This plate carries the suspension pivot on one side of a rover's welded steel frame, outdoors in sand, and two are needed a year. Measured from the pivot axis, it joins two level 25 mm square tubes whose inboard faces lie in one plane, the lower from 67.5 to 92.5 mm below and the upper from 98.5 to 123.5 mm above, while motor leads pass 85 mm to either side; each of its faces takes a flange bearing for a 20 mm axle, with an inner ring 28.2 mm across and four M10 bolts on a 64 mm square that stands on its corner. Half the loaded rover, 280 N, hangs on the axle 87 mm outboard, which tips the plate with 24 N m, and a knock can double that.

The plate must weld to steel tubes and resist bending out of its plane, so it is 4 mm S235, laser-cut with all its holes.

It reaches from 87.5 mm below the axis to 118.5 above. That laps each tube by 20 mm and leaves 5 mm of tube as a ledge for the weld. The width of 120 mm puts 9.5 mm of metal outside the side bolt holes and stays clear of the leads. The holes are 10.5 mm for M10; the 52 mm bore clears the axle and the bearings' inner rings.

The weakest section runs through the bore and two bolt holes, where 47 mm of width remains: 47 x 4² / 6 = 125 mm³. About 0.6 of the 24 N m goes to one side of the pivot, so 14 N m gives some 115 MPa. A doubled load comes close to the yield of 235 MPa, but there the two bearing flanges clamp and stiffen the plate.

The model, in CadQuery:

```python
"""Bearing plate."""

import math
import cadquery as cq

CLEAR = {3: 3.4, 4: 4.5, 5: 5.5, 6: 6.6, 8: 8.5, 10: 10.5}  # bolt holes
FRAME_LOW, FRAME_TOP = 240, 456
PLATE_T, PLATE_W, PLATE_BORE = 4, 120, 52  # plates that carry the rockers' bearings
ROCKER_Z = 332.5
UCF_BOLTS = 64

plate = (
    cq.Workplane("XY", origin=(0, FRAME_LOW + 5 - ROCKER_Z, 0))
    .box(PLATE_W, FRAME_TOP - FRAME_LOW - 10, PLATE_T, centered=(True, False, False))
    .faces(">Z")
    .workplane(origin=(0, 0, 0))
    .hole(PLATE_BORE)
    .faces(">Z")
    .workplane(origin=(0, 0, 0))
    .polarArray(UCF_BOLTS / math.sqrt(2), 0, 360, 4)
    .hole(CLEAR[10])
)

result = plate
```
